Lower half of the mop tank that hangs under a robot's tail. Heights are from the floor, y rearward from the wheel axle, in mm. Cloth and hook strips take the lowest 3. The upper half closes the tank at height 14.7; its outline has radius 174, cut off at x ±161 and y 50. At the front, the cloth's edge hangs by a bead whose neck lies at y 45.6 to 46.7. An apron of the upper half hangs in front of it, at y 44 to 45.3, and closes its groove. An oval cover, 188 × 42 at y 73, brings in a pump from below. Hoses, 4 across, cross from pump room to water at height 12.1, at x 0, 5.5, 74 and ±56. Latches, 20 × 13, at x ±147, y 58.5, with shoulders that reach on to x ±159.35 and buttons, 10 wide, that pass through the side walls to x ±164.5, slide 3 inward against springs 4 across and 11 long. A roller, 11 across and 6 wide on 2 mm stubs, turns at y 164, height 5.7. Pump, latches and the contacts at x ±121, y 66 stay dry. At least 150 ml; users want to see the level. 1,000,000 a year.

Seeing the level asks for a clear plastic, and knocks against door frames for a tough one: polycarbonate, injection moulded, with walls and floor of 1.5 mm.

Inner walls part the water from an oval pump room, two dry front corners and the channel that joins them for the leads. About 19,000 mm² of wet floor remains. With 10.2 mm of depth that holds 0.19 l.

The walls of these rooms end at height 14.7, so one flat seam closes wet and dry rooms together. Six posts rise to the same height and tie the wide floor to the upper half. The seam is welded ultrasonically. Flat on flat it wouldn't melt evenly and wouldn't be tight, so all these walls, the outer wall, the walls of the roller's well, which is open below, and the posts have a pointed ridge on top, 0.4 mm high and 0.45 mm wide at its foot. It stands up to height 15.1 and melts as the halves close. It stops at the hoses' saddles and at the notches of the latches' buttons. The hoses lie in open saddles in the pump room's rear wall and can be laid in from above. The weld can't close these gaps: adhesive round each hose seals them, under a tongue of the upper half that reaches down to height 13.7.

Underneath, the oval opening has a rebate 0.5 mm deep for its cover, backed by a thicker rim. A lip reaches forward to y 47 and holds the cloth's bead. The roller has its own walled well. A plain box close round the roller would leave walls 3.7 mm thick behind it and 3.5 mm beside it: they would show sink marks and take about six times as long to cool as 1.5 mm. So the well reaches back to y 172.5 and out to x ±5.5, except for 1.5 mm of wall on either side of each stub's slot. Guides, stops and spring seats for the latches stand in the dry corners. Under each spring a solid seat would be 3.5 mm thick with the floor, and would sink and cool slowly too: it is hollowed from below, 2 mm deep, at x ±126 to ±127.5 and y 56.3 to 60.7, which leaves 1.5 mm all round.

CAD program (CadQuery, mm):

```python
"""Tank base."""

import math
import cadquery as cq

DRAFT = 0.6
TANK_R, TANK_HALF, TANK_Y, TANK_Z, TANK_WALL = 174, 161, 50, (3, 16.2), 1.5
APRON_Y = 44
OVAL, OVAL_Y = (188, 42), 73
TANK_CORNER = (114, 72)  # the dry corners, with latch and contact
TANK_ROLLER_Y, TANK_ROLLER = 164, (11, 6)
HOSE_D, HOSE_Z = 4, 12.1
HOSE_X = (5.5, 0, 74)  # suction, feed and vent hoses at the oval's wall
OUTLET_AT = (56, 66)
LATCH_AT, LATCH_SIZE, LATCH_TRAVEL = (147, 58.5), (20, 13), 3
TANK_SPRING = dict(wire=0.4, outer=4, coils=10, free=15, fitted=11)
RIDGE_W, RIDGE_H, RIDGE_LEAN = 0.45, 0.4, 25  # the ridge that melts in the weld: its foot, its height and the lean of its sides


def drafted(z0, z1, draft=None, tip=False):
    """The draft of a body drawn from z0 to z1, narrowing that way, and the growth of its outline at z0; it has its own size at z0, or at the tip. Faces up to 3 mm high need no draft."""
    draft = DRAFT * (abs(z1 - z0) > 3.001) if draft is None else draft
    return draft, abs(z1 - z0) * math.tan(math.radians(draft)) if tip else 0


def block(x0, x1, y0, y1, z0, z1, r=0, **how):
    draft, grow = drafted(z0, z1, **how)
    outline = cq.Sketch().rect(x1 - x0 + 2 * grow, y1 - y0 + 2 * grow)
    if r:
        outline = outline.vertices().fillet(r + grow)
    return cq.Workplane("XY", origin=((x0 + x1) / 2, (y0 + y1) / 2, z0)).placeSketch(outline).extrude(z1 - z0, taper=draft)


def discs(d, z0, z1, places=((0, 0),), **how):
    """Round bodies with draft."""
    draft, grow = drafted(z0, z1, **how)
    height, r = abs(z1 - z0), d / 2 + grow
    cone = cq.Solid.makeCone(r, r - height * math.tan(math.radians(draft)), height, cq.Vector(0, 0, z0), cq.Vector(0, 0, math.copysign(1, z1 - z0)))
    return cq.Workplane("XY").newObject([cone.moved(cq.Location(cq.Vector(x, y, 0))) for x, y in places])


def both(places):
    return [(side * x, y) for x, y in places for side in (1, -1)]


def paired(body):
    return body.mirror("YZ", union=True)


def tank(inset, z0, z1, **how):
    return discs(2 * (TANK_R - inset), z0, z1, **how).intersect(
        block(inset - TANK_HALF, TANK_HALF - inset, TANK_Y + inset, 200, z0, z1, **how)
    )


def oval(grow, z0, z1, **how):
    draft, more = drafted(z0, z1, **how)
    grow += more
    return cq.Workplane("XY", origin=(0, OVAL_Y, z0)).slot2D(OVAL[0] + 2 * grow, OVAL[1] + 2 * grow).extrude(z1 - z0, taper=draft)


def tank_dry(grow, z0, z1, **how):
    """The oval, the corners and the channel that joins them for the pump's leads."""
    x, y = TANK_CORNER
    return (
        oval(grow - 2, z0, z1, **how)
        .union(paired(block(x - grow, 200, 0, y + grow, z0, z1, 8 + grow, **how)))
        .union(block(-x - 2, x + 2, 0, OVAL_Y - OVAL[1] / 2 + 5 + grow, z0, z1, **how))
    )


def tank_spring_seat():
    return LATCH_AT[0] - LATCH_SIZE[0] / 2 - TANK_SPRING["fitted"]


(low, high), t = TANK_Z, TANK_WALL
floor, seam, (d, w) = low + t, high - t, TANK_ROLLER
(x, y), (length, width) = LATCH_AT, LATCH_SIZE
wall_y = OVAL_Y + OVAL[1] / 2 - 2 + t / 2
near, far, crest = (t - RIDGE_W) / 2, (t + RIDGE_W) / 2, seam + RIDGE_H  # the ridge's two sides, from a wall's face, and its top
posts = both([(30, 140), (75, 140), (110, 105)])


def well(inset, z0, z1, r=0, **how):
    half_w, half_d, mid = w / 2 + 4 - inset, d / 2 + 4 - inset, TANK_ROLLER_Y + 2
    return block(-half_w, half_w, mid - half_d, mid + half_d, z0, z1, r, **how)


def saddle(hose_x):
    """A taut band round the hose and a wider circle above the seam."""
    r0, r1, z1 = HOSE_D / 2 - 0.1, HOSE_D / 2 - 0.06, seam + 1
    lean = math.asin((r1 - r0) / (z1 - HOSE_Z))
    c, s = math.cos(lean), math.sin(lean)
    return (
        cq.Workplane("XZ", origin=(hose_x, wall_y + 2, 0))
        .moveTo(r0 * c, HOSE_Z - r0 * s)
        .lineTo(r1 * c, z1 - r1 * s)
        .threePointArc((0, z1 + r1), (-r1 * c, z1 - r1 * s))
        .lineTo(-r0 * c, HOSE_Z - r0 * s)
        .threePointArc((0, HOSE_Z - r0), (r0 * c, HOSE_Z - r0 * s))
        .close()
        .extrude(4)
    )


base = (
    tank(0, seam, low)
    .union(block(2 - TANK_HALF, TANK_HALF - 2, APRON_Y + 3, TANK_Y + 1, low, low + 1.2))  # lip of the cloth's groove
    .union(block(2 - TANK_HALF, TANK_HALF - 2, TANK_Y - 0.12, TANK_Y + 1, low, seam))
)

# the weld's ridge: a low plate, cut away over water, dry rooms and the roller's well
ridge = tank(near, seam, crest, draft=RIDGE_LEAN)
inside = tank(far, crest, seam, draft=RIDGE_LEAN, tip=True)
for room in (
    inside.cut(tank_dry(far, seam, crest, draft=RIDGE_LEAN)).cut(well(near, seam, crest, draft=RIDGE_LEAN)),
    inside.intersect(tank_dry(near, crest, seam, draft=RIDGE_LEAN, tip=True)),
    inside.intersect(well(far, crest, seam, draft=RIDGE_LEAN, tip=True)),
):
    ridge = ridge.cut(room)
base = base.union(ridge)

water = tank(t, seam, floor).cut(tank_dry(t, floor, seam, tip=True)).cut(well(0, floor, seam, 1, tip=True))
base = base.cut(water).cut(tank(t, seam, floor).intersect(tank_dry(0, seam, floor)))

base = base.union(discs(3, floor, seam, posts))  # posts, welded to the top
rings = discs(4 * RIDGE_W, seam, crest, draft=RIDGE_LEAN).cut(discs(2 * RIDGE_W, crest, seam, draft=RIDGE_LEAN, tip=True))
for post_x, post_y in posts:
    base = base.union(rings.translate((post_x, post_y, 0)))  # their ridges are rings

base = (
    base.union(oval(1.2, floor, floor + 0.6))  # backs the cover's rebate
    .cut(oval(-2.5, low, floor + 0.6))
    .cut(oval(0.1, low, low + 0.5))
)

# saddles of the hoses
for hose_x in (*HOSE_X, OUTLET_AT[0], -OUTLET_AT[0]):
    base = base.cut(saddle(hose_x))

# well of the roller
cheeks = paired(block(w / 2 + 0.5, w / 2 + 3, TANK_ROLLER_Y - 1.15 - t, TANK_ROLLER_Y + 1.15 + t, low, seam, tip=True))  # walls beside the stubs' slots
base = base.cut(
    block(-w / 2 - 2.5, w / 2 + 2.5, TANK_ROLLER_Y - d / 2 - 0.8, TANK_R - t, seam, low, 1).cut(cheeks)
).cut(
    block(-w / 2 - 2.7, w / 2 + 2.7, TANK_ROLLER_Y - 1.15, TANK_ROLLER_Y + 1.15, seam, d / 2 + 0.2 - 1.1, tip=True)
)

# guides, stops and spring seats of the latches; notches of their buttons
stop_x, seat = x - length / 2 - LATCH_TRAVEL, tank_spring_seat()
guide = block(stop_x - t, x + 6, y + width / 2 + 0.25, y + width / 2 + 0.25 + t, floor, seam - 2).union(
    block(stop_x - t, stop_x, y + 3.5, y + width / 2 + 1, floor, seam - 2)
)
base = (
    base.union(paired(guide))
    .union(paired(block(seat - t, seat + 3, y - 3.7, y + 3.7, floor, seam - 2)))
    .cut(paired(block(seat, seat + 4, y - 2.2, y + 2.2, seam, floor + 2, tip=True)))
    .cut(paired(block(seat, seat + t, y - 2.2, y + 2.2, low, low + 2)))  # hollow under the spring, against sink marks
    .cut(paired(block(TANK_HALF - 3, TANK_HALF + 3, y - width / 2 + 1.25, y + width / 2 - 1.25, seam + 1, floor, tip=True)))  # through the ridge too
)

result = base
```
